This foot closes the third moving tube of a camera column and guides it in the next. Datum (mm): tube axis, x right, y rear, z up from the underside.

- Its tube starts at z 18, 78.9 × 91.6 inside. Its front and rear walls each have two countersunk M5 screw holes, at x ±22, z 26.
- Outer tube: 110.7 × 129.7 inside, centred at x −5.5. Eight M12 × 1.25 guide plugs, 10 long, bear on it at z 9: front x −11.5, 24.5; rear −35.5, 24.5; sides y ±26.
- Two M6 rope studs lift at (−22.5, −57.9) and (11.5, 57.9), 1.1 kN each.
- Ropes with 7.5 mm fittings pass at (37.5, −57.9), (−48.5, 57.9), (33.5, −38.8), (−33.5, 38.8), (−13.5, −18), (−36.5, −57.9).
- A pull-down rope's 11 mm spring bears at (−6, −37.1, 6).
- A 50 mm sheave hangs at (−25, −37.9, −8), 30° off y; bracket screws M5 at (−29.1, −21.7), (−41.1, −42.5).
- A buffer's M8 stud enters the top at (3, 10).

Ten a year.

Two jobs give two steps. An 18 mm flange fills the outer tube, and a 16 mm spigot enters the foot's own tube. I mill both from one block of 6061, since ten a year pays for no casting.

The flange stays 1 mm clear of the outer tube all round, and the guide plugs span that gap. Their threads run 11 mm into its edges at mid height, so a plug can sink in fully. The spigot has 0.15 mm a side and takes two M5 cross screws in front and two behind.

The lifting studs pass through the flange, so their nuts pull against its underside. Five passing ropes get 7.8 mm holes, wide enough for their end fittings. The spring stands in a 12.5 mm bore that leaves a 6 mm floor.

The sheave's rim rises to z 17. A slot 10 mm wide and 19.5 mm deep, open at the flange's edge, clears it and the sixth rope.

The part in FreeCAD (millimetres):

```python
"""Foot 3."""

import FreeCAD as App
import Part
from FreeCAD import Vector
from math import cos, radians, sin, tan

TUBE_W = [203.2, 152.4, 120.65, 88.9, 63.5]
TUBE_D = [228.6, 177.8, 139.7, 101.6, 63.5]  # depths
TUBE_X = [0, 0, 4.5, 10, 13]
WALL = 5
BUFFER_AT = (13, 10)
FOOT_FLANGE, FOOT_SPIGOT = 18, 16
FOOT_SCREW_X = {1: (-48, 48), 2: (-4, 29), 3: (-22, 22), 4: (-4, 14)}
FOOT_PADS = {1: ((-67, 67), (-67, 67), 75), 2: ((-44, 44), (-44, 44), 52),  # along the front, the rear and the sides of the tube outside
             3: ((-6, 30), (-30, 30), 26), 4: ((-14, 14), (-14, 14), 22)}
FOOT_PAD_M = 12
FOOT_PAD_PITCH = 1.25
FOOT_PAD_L = 10
GUIDE_ROOM = 1  # a side, for the tubes' tolerance and for heat; the pads span it
ANCHOR_X = [-20.5, -29, -41]
ANCHOR_REACH = 10
ANCHOR_OFF_WALL = [13.4, 7, 7]
SHEAVE_X = [51, 29, 13, 3.5]
ROPE_OFF_WALL = [11, 7, 7, 7]
SHEAVE_R = [36, 30, 30, 30]
RETURN_R, RETURN_WIDTH = 23, 7
SHEAVE_LIP = 0.8
SHEAVE_PLAY = 0.4
RETURN_SKEW, RETURN_SCREWS, RETURN_BLOCK, POCKET_W, POCKET_H = 30, (-12, 12), (40, 37, 14), 10, 19.5
RETURN_CHEEK = -RETURN_WIDTH / 2 - SHEAVE_LIP - SHEAVE_PLAY
STUD_THREAD = 22
STUD_OUT = 10
STUD_SHOULDER = STUD_THREAD - STUD_OUT  # above a foot's underside
ROPE_HOLE = 7.8  # the hole passes a rope with its stud on
SPRING_SEAT = 6
SPRING_BORE = 12.5
UP, DOWN, RIGHT, FRONT, BACK = (Vector(*v) for v in [(0, 0, 1), (0, 0, -1), (1, 0, 0), (0, -1, 0), (0, 1, 0)])
PITCH = {3: 0.5, 4: 0.7, 5: 0.8, 6: 1, 8: 1.25, 10: 1.5, 12: 1.75, 16: 2}
CLEARANCE = {3: 3.4, 4: 4.5, 5: 5.5, 6: 6.6, 8: 9, 10: 11, 12: 13}
drilled = []


def drill(points, along, d, depth, blind=False, counterbore=None):
    """Holes that start at points and run along a direction; a blind one ends in the drill's point."""
    for p in points:
        drilled.append(Part.makeCylinder(d / 2, depth, p, along))
        if blind:
            drilled.append(Part.makeCone(d / 2, 0, d / 2 / tan(radians(59)), p + along * depth, along))
        if counterbore:
            drilled.append(Part.makeCylinder(counterbore[0] / 2, counterbore[1], p, along))


def tap(points, along, m, depth, blind=False, pitch=None):
    pitch = pitch or PITCH[m]
    drill(points, along, round(m - pitch + 0.01, 1), depth + 3 * pitch * blind, blind, counterbore=(m, depth))


def polar(radius, angle):
    return radius * cos(radians(angle)), radius * sin(radians(angle))


def slab(w, d, z0, z1, radius, at=(0, 0)):
    """A rectangle with round corners, from z0 to z1."""
    box = Part.makeBox(w, d, z1 - z0, Vector(at[0] - w / 2, at[1] - d / 2, z0))
    upright = [e for e in box.Edges if abs(e.Vertexes[0].Z - e.Vertexes[1].Z) > 1]
    return box.makeFillet(radius, upright)


def level_edges(part, z):
    return [e for e in part.Edges if abs(e.CenterOfMass.z - z) < 1e-3]


def rope_y(k):
    return TUBE_D[k] / 2 - WALL - ROPE_OFF_WALL[k]


def leg(k, side, lifting):
    """Of the rope over the sheave in tube k: the leg that lifts the next stage, or the one that is pulled."""
    outer = lifting == (k == 0)
    return TUBE_X[k] + side * (SHEAVE_X[k] + SHEAVE_R[k] * (1 if outer else -1)), -side * rope_y(k)


def return_place(k):
    """The middle of the return sheave under foot k in plan, the way to its rising leg and the way along its axle."""
    along = Vector(*polar(1, 90 - RETURN_SKEW), 0)
    anchored = Vector(TUBE_X[k - 1] + ANCHOR_X[k - 1] + ANCHOR_REACH, WALL + ANCHOR_OFF_WALL[k - 1] - TUBE_D[k - 1] / 2, 0)
    return anchored + along * RETURN_R, along, along.cross(UP)


def return_leg(k):
    """The rising leg of the rope under foot k."""
    middle, along, axle = return_place(k)
    p = middle + along * RETURN_R
    return p.x, p.y


def in_stage(k, points, z):
    return [Vector(x - TUBE_X[k], y, z) for x, y in points]


def foot_pads(k):
    """Where the pads of foot k bear on the tube outside, from its middle, and the way into the flange: rear, left, front, right."""
    (w, d), (front, rear, side) = inside_of(k - 1, 0), FOOT_PADS[k]
    return [row for s, across in ((1, rear), (-1, front)) for row in (([Vector(x, s * d / 2, FOOT_FLANGE / 2) for x in across], FRONT * s),
                                                                     ([Vector(-s * w / 2, y, FOOT_FLANGE / 2) for y in (-side, side)], RIGHT * s))]


def inside_of(k, play):
    return TUBE_W[k] - 2 * (WALL + play), TUBE_D[k] - 2 * (WALL + play)


def foot_pocket(k):
    """The recess under foot k for its return sheave."""
    length = 2 * RETURN_R + 12  # it runs out at the flange's edge
    middle, along, axle = return_place(k)
    start = in_stage(k, [return_leg(k)], 0)[0]
    end = start - along * length
    tip, side = along * (POCKET_W / 2), axle * (POCKET_W / 2)
    slot = Part.Wire([
        Part.LineSegment(start + side, end + side).toShape(),
        Part.Arc(end + side, end - tip, end - side).toShape(),
        Part.LineSegment(end - side, start - side).toShape(),
        Part.Arc(start - side, start + tip, start + side).toShape(),
    ])
    return Part.Face(slot).extrude(UP * POCKET_H)


def pad_holes(k):
    """Where the pads' threads begin on the flange of foot k, and the way in."""
    return [([p + inward * GUIDE_ROOM + RIGHT * (TUBE_X[k - 1] - TUBE_X[k]) for p in points], inward) for points, inward in foot_pads(k)]


k = 3

top, (w, d) = FOOT_FLANGE + FOOT_SPIGOT, inside_of(k, 0.15)  # the spigot is milled to the measured tube
flange = slab(*inside_of(k - 1, GUIDE_ROOM), 0, FOOT_FLANGE, 3, at=(TUBE_X[k - 1] - TUBE_X[k], 0))
spigot = slab(w, d, FOOT_FLANGE, top, 2)
spigot = spigot.makeChamfer(0.8, level_edges(spigot, top))
block = flange.fuse(spigot).removeSplitter()

drill(in_stage(k, [return_leg(k - 1)], top), DOWN, ROPE_HOLE, top, counterbore=(SPRING_BORE, top - SPRING_SEAT))
drill(in_stage(k, [leg(k - 1, side, False) for side in (1, -1)], 0), UP, ROPE_HOLE, FOOT_FLANGE)
drill(in_stage(k, [leg(k, side, False) for side in (1, -1)] + [return_leg(k)], top), DOWN, ROPE_HOLE, top)
tap(in_stage(k, [BUFFER_AT], top), DOWN, 8, top)
middle, along, axle = return_place(k)
screws = [middle + along * x + axle * (RETURN_CHEEK - RETURN_BLOCK[2] / 2) for x in RETURN_SCREWS]
tap(in_stage(k, [(p.x, p.y) for p in screws], 0), UP, 5, 11, blind=True)
block = block.cut(foot_pocket(k))
drill(in_stage(k, [leg(k - 1, side, True) for side in (1, -1)], FOOT_FLANGE), DOWN, CLEARANCE[6], FOOT_FLANGE,
      counterbore=(ROPE_HOLE, FOOT_FLANGE - STUD_SHOULDER))
for side in (1, -1):
    tap([Vector(x, -side * d / 2, FOOT_FLANGE + FOOT_SPIGOT / 2) for x in FOOT_SCREW_X[k]], BACK * side, 5, 13.5, blind=True)
for points, inward in pad_holes(k):
    tap(points, inward, FOOT_PAD_M, FOOT_PAD_L + GUIDE_ROOM, blind=True, pitch=FOOT_PAD_PITCH)
for hole in drilled:
    block = block.cut(hole)

result = block.removeSplitter()
Part.show(result)
```
